We need the pipe that leads two cable looms up through the foot axis of a robot arm and keeps them out of the gear grease. It stands still while the turret turns round it at up to 20 rpm.

Heights are from the lower face of the fixed reducer carrier, upward. The carrier holds the pipe in a bore of 84 mm, from 0 to 35. A sleeve with an 85 mm bore spins round it from 110 to 185 and must not touch. A lip seal for an 80 mm shaft runs on it from 226 to 238. A cap with a 76 mm press bore sits at 241 to 244.5. Rubber edge rings for 76 x 3 tube go on both ends, which may lie 15 below and 255 above.

The pipe goes in from below. The looms twist by 185° each way and want 65 mm clear. We build 1,500 a year.

The pipe has to be a press fit, a seal track and a smooth duct in one, so I turn it from drawn C45 tube. The bore is 70 mm, and the ends are 76 mm outside to suit the edge rings.

A collar 89 mm across stops against the carrier's lower face. Above it, 34 mm of length is 0.06 mm over the 84 mm bore and holds the pipe by its press. The body is then 81 mm, which leaves 2 mm all round inside the spinning sleeve.

The seal track is 80 mm across and 20 mm long, for a 12 mm seal. Being smaller than the press seat, it passes the carrier's bore untouched when the pipe goes in from below. It is induction hardened to 55 HRC against the lip's wear, and ground together with the press seat. Above the track the pipe steps down to 76 mm for the cap.

CAD program (build123d, mm):

```python
"""Cable pipe. Its lower end lies on z = 0, and the carrier's lower face on z = 12. DECK, PIPE_CAP_Z and PIPE_Z are heights above the floor."""

import math
from build123d import *

WAYS = {"+X": (1, 0, 0), "-X": (-1, 0, 0), "+Y": (0, 1, 0), "-Y": (0, -1, 0), "+Z": (0, 0, 1), "-Z": (0, 0, -1)}
ACROSS = {"+X": "+Y", "-X": "-Y", "+Y": "-X", "-Y": "+X", "+Z": "+X", "-Z": "+X"}
CUT = Mode.SUBTRACT


def polar(r, angle):
    return r * math.cos(math.radians(angle)), r * math.sin(math.radians(angle))


LUG_FRONT, LUG_BACK = 128, 113  # degrees, for slanting directions; the pipe has none
HEAD_STOP = -34
SLANTS = {name: (0, *polar(1, angle)) for name, angle in (("ahead", LUG_FRONT + 90), ("back", LUG_BACK - 90), ("up", HEAD_STOP + 90))}


def direction(way):
    return WAYS.get(way) or SLANTS[way]


def facing(way, x=0, y=0, z=0):
    return Plane((x, y, z), x_dir=WAYS[ACROSS.get(way, "+X")], z_dir=direction(way))


STOCK = 3
LEAD = 0.6
PRESS = 0.03
PITCH = {3: 0.5, 4: 0.7, 5: 0.8, 6: 1, 8: 1.25, 10: 1.5, 12: 1.75, 16: 2, 20: 2.5, 24: 2}  # M24 is fine
CORE = {3: 2.5, 4: 3.3, 5: 4.2, 6: 5, 8: 6.8, 10: 8.5, 12: 10.2, 16: 14, 20: 17.5, 24: 22}
SEALS = {"Pipe seal": (80, 100, 12), "Forearm seal": (60, 75, 8), "Wheel seal": (30, 50, 7), "Tube seal": (30, 42, 7), "Inner shaft seal": (15, 21, 3),
         "Rod wiper": (40, 50, 7), "Fork seal": (60, 80, 7)}  # lip seals: shaft, seat, width
DECK = 380
PIPE_CAP_Z = DECK + 11
PIPE_Z, PIPE_LENGTH, PIPE_BORE, PIPE_END, PIPE_SEAT, PIPE_GRIP, PIPE_TRACK = 138, 263, 70, 76, 84, (12, 46), (230, 250)
PIPE = [(PIPE_BORE / 2, 0), (PIPE_END / 2, 0), (PIPE_END / 2, 8), (44.5, 8), (44.5, PIPE_GRIP[0]), *((PIPE_SEAT / 2 + PRESS, z) for z in PIPE_GRIP), (40.5, 52),
        (40.5, PIPE_TRACK[0] - 2), *((SEALS["Pipe seal"][0] / 2, z) for z in PIPE_TRACK), (39, PIPE_CAP_Z - PIPE_Z), (PIPE_END / 2, PIPE_CAP_Z - PIPE_Z),
        (PIPE_END / 2, PIPE_LENGTH), (PIPE_BORE / 2, PIPE_LENGTH)]


def across(axis, at):
    """The plane square to an axis; outlines on it are (y, z), (x, z) or (x, y)."""
    return {"X": Plane.YZ.offset(at), "Y": Plane.XZ.offset(-at), "Z": Plane.XY.offset(at)}[axis]


def prism(axis, start, end, outline, mode=Mode.ADD, r=0):
    with BuildSketch(across(axis, start)) as section:
        Polygon(*outline, align=None)
        if r:
            fillet(section.vertices(), r)
    extrude(section.sketch, end - start, dir=WAYS["+" + axis], mode=mode)


def disc(axis, start, end, d, centres=((0, 0),), mode=Mode.ADD, bore=0):
    with BuildSketch(across(axis, start)) as section:
        with Locations(*centres):
            Circle(d / 2)
            if bore:
                Circle(bore / 2, mode=CUT)
    extrude(section.sketch, end - start, dir=WAYS["+" + axis], mode=mode)


def slot(axis, start, end, size, centres, turn=0, mode=Mode.ADD):
    with BuildSketch(across(axis, start)) as section:
        with Locations(*centres):
            SlotOverall(*size, rotation=turn)
    extrude(section.sketch, end - start, dir=WAYS["+" + axis], mode=mode)


def block(x0, x1, y0, y1, z0, z1, mode=Mode.ADD, r=0):
    prism("Z", z0, z1, [(x0, y0), (x1, y0), (x1, y1), (x0, y1)], mode, r)


def turned(axis, profile, mode=Mode.ADD, centre=(0, 0, 0)):
    """A profile of (radius, place along the axis), revolved."""
    along, out = Vector(WAYS["+" + axis]), Vector(WAYS["+Y" if axis == "Z" else "-Z"])
    with BuildSketch(Plane(centre, x_dir=out, z_dir=out.cross(along))) as section:
        Polygon(*profile, align=None)
    revolve(section.sketch.faces(), Axis(centre, along), mode=mode)


def drill_point(d, angle=140):
    return d / 2 / math.tan(math.radians(angle / 2))


def drilled_depth(cut):
    return cut.drilled or cut.depth + (2 * PITCH[cut.d] if cut.kind == "tap" else 1 if cut.kind == "ream" else 0)


def cutter(cut, angle):
    """What one feature takes away, with its mouth on z = 0."""
    r, depth, inner = cut.d / 2, cut.depth, cut.cored / 2
    with BuildPart() as tool:
        if cut.kind == "flat":
            block(-r, r, -r, r, 0, STOCK + 1, r=10)
        elif cut.kind == "face":
            disc("Z", 0, STOCK + 1, cut.d, bore=cut.cored)
        elif cut.kind == "spigot":
            turned("Z", [(inner - LEAD, 0), (inner, -LEAD), (inner, -depth), (r, -depth), (r, 0)])
        elif cut.kind == "seat":
            turned("Z", [(0, 0), (r + LEAD, 0), (r, -LEAD), (r, -depth), (0, -depth)])
        elif cut.kind in ("sink", "bore", "recess"):
            disc("Z", -depth, 0, cut.d)
        elif cut.kind == "flank":
            out = facing(cut.way).to_local_coords(Vector(direction(cut.looks)))
            slot("Z", -depth, STOCK, (cut.d + 20, 20), [(10 * out.X, 10 * out.Y)], math.degrees(math.atan2(out.X, -out.Y)))
        elif cut.kind in ("groove", "back"):
            disc("Z", -depth, 0, cut.d, bore=cut.cored)
        else:
            drill = CORE[cut.d] if cut.kind == "tap" else cut.d - 0.5 * (cut.kind == "ream")
            turned("Z", [(0, 0), (drill / 2, 0), (drill / 2, -drilled_depth(cut)), (0, -drilled_depth(cut) - drill_point(drill, angle))])
            disc("Z", -depth, 0, cut.d)
    return tool.part


def machine(cuts, angle=140):
    for cut in cuts:
        tool = cutter(cut, angle).solid()
        add([tool.moved(facing(cut.way, *at).location) for at in cut.at], mode=CUT)


profile = PIPE
cuts = ()

with BuildPart() as part:
    turned("Z", profile)
    machine(cuts)

result = part.part
```
